Partition between two 10 kV switch compartments. x is from its middle plane, y from the building's front, z from the foundation. Compartments repeat every 620.

- It stands on a floor at z = 165 and ends at a rear partition at y = 1123.
- Either face may take a switch by M8 screws at y = 246 and 874: z = 990 and 1300 on one face, 1660 and 1970 on the other.
- A switch, z 845 to 1355 or 1605 to 2115, spans 600 from the wall and must come out through the front. A lower switch with fuses goes on down to z = 500, and stands at least 17 off the wall there.
- Front plates at y = 180 meet at x = 16, with 6.3 mm tapping screws at z = 600 and 2190.
- Three live bars, 50 x 5, cross flat at z = 1480, y = 360, 560 and 760. They go in from the front and need 120 of air.
- Live bars cross overhead at z = 2467.
- A 60 x 6 earth bar crosses at z 1094 to 1100, against the rear partition.

Number a year: 240.

I make it a channel in 2 mm DC01: a web 2135 mm tall, with a flange in front for the plates and one behind for the partition. Its top at z = 2300 stays 167 mm below the overhead bars.

The live bars need the largest cut. A notch 250 mm high runs from the front edge back to y = 910, so the bars slide in assembled. It leaves 122.5 mm above and below them and 125 mm behind the last.

The front flange reaches x = 28, which gives the screws at x = 16 metal on both sides. A switch can shift only 18 mm sideways in its 618 mm bay, so between z = 830 and 2130 I trim the flange to x = 16, which is 15 mm off the face. Further down the flange stays whole, 27 mm off the face: once shifted by 15 mm, the foot of a fused switch is 32 mm off and passes it.

Both switch patterns are cut in every wall, in 10 mm holes, so one piece serves every place. An 8 mm slot, open at the rear, takes the earth bar.

CAD program (FreeCAD, mm):

```python
"""Cubicle wall."""

import FreeCAD as App
import Part
from FreeCAD import Vector

SHEET = 2
PANEL_R = 4
ROOM = 1125  # depth of the HV and the LV room
BASE_H = 160
FLOOR_T = 5
FLOOR_Z = BASE_H + FLOOR_T
EARTH_BAR_W = 60
EARTH_BAR_T = 6
CUBICLE_TOP = 2300
FRONT_Y = 180
POLE_Y = 560
POLES = (-200, 0, 200)
BUS_Z, BUS_OFFSET, AIR_GAP = 1480, 380, 125  # the switches stand BUS_OFFSET above or below the bus
BAR_W = 50
FRONT_SCREW_ZS = (600, 2190)
FRONT_PILOT = 5.3
SWITCH_HALF = 255
SWITCH_SCREWS = [(y, z) for y in (-314, 314) for z in (200, -110)]
RIGHT = Vector(1, 0, 0)
BACK = Vector(0, 1, 0)
SIDES = (-1, 1)
FAR = 6000


def block(x0, x1, y0, y1, z0, z1):
    return Part.makeBox(x1 - x0, y1 - y0, z1 - z0, Vector(x0, y0, z0))


EARTH_BAR_Y = ROOM - SHEET - EARTH_BAR_W / 2
FLANGE_SCREW_X = 16


def wall_channel():
    left, rear = -SHEET / 2, ROOM - SHEET
    outer = block(left, 28, FRONT_Y, rear, FLOOR_Z, CUBICLE_TOP)
    inner = block(left + SHEET, FAR, FRONT_Y + SHEET, rear - SHEET, 0, FAR)
    # the upright edges at the web are the bends
    outer_bends = [e for e in outer.Edges if e.BoundBox.ZLength > 1 and e.CenterOfMass.x < left + 0.01]
    inner_bends = [e for e in inner.Edges if e.BoundBox.ZLength > 1 and e.CenterOfMass.x < left + SHEET + 0.01]
    return outer.makeFillet(PANEL_R + SHEET, outer_bends).cut(inner.makeFillet(PANEL_R, inner_bends))


switches, bar = BUS_OFFSET + SWITCH_HALF + 15, BUS_Z - BUS_OFFSET

wall = wall_channel()
wall = wall.cut(block(FLANGE_SCREW_X, FAR, 0, POLE_Y, BUS_Z - switches, BUS_Z + switches))  # lets a switch pass with its screen
wall = wall.cut(block(-FAR, FAR, EARTH_BAR_Y - EARTH_BAR_W / 2, ROOM, bar - EARTH_BAR_T - 1, bar + 1))

holes = [
    Part.makeCylinder(10 / 2, 2 * FAR, Vector(-FAR, POLE_Y + y, BUS_Z + s * (z - BUS_OFFSET)), RIGHT)
    for y, z in SWITCH_SCREWS
    for s in SIDES
]
holes += [Part.makeCylinder(FRONT_PILOT / 2, POLE_Y, Vector(FLANGE_SCREW_X, 0, z), BACK) for z in FRONT_SCREW_ZS]
wall = wall.cut(holes)

bus_notch = block(-FAR, FAR, 0, POLE_Y + POLES[2] + BAR_W / 2 + AIR_GAP, BUS_Z - AIR_GAP, BUS_Z + AIR_GAP)
bus_notch = bus_notch.makeFillet(20, [e for e in bus_notch.Edges if e.BoundBox.XLength > 1])
wall = wall.cut(bus_notch)

result = wall.removeSplitter()
Part.show(result)
```
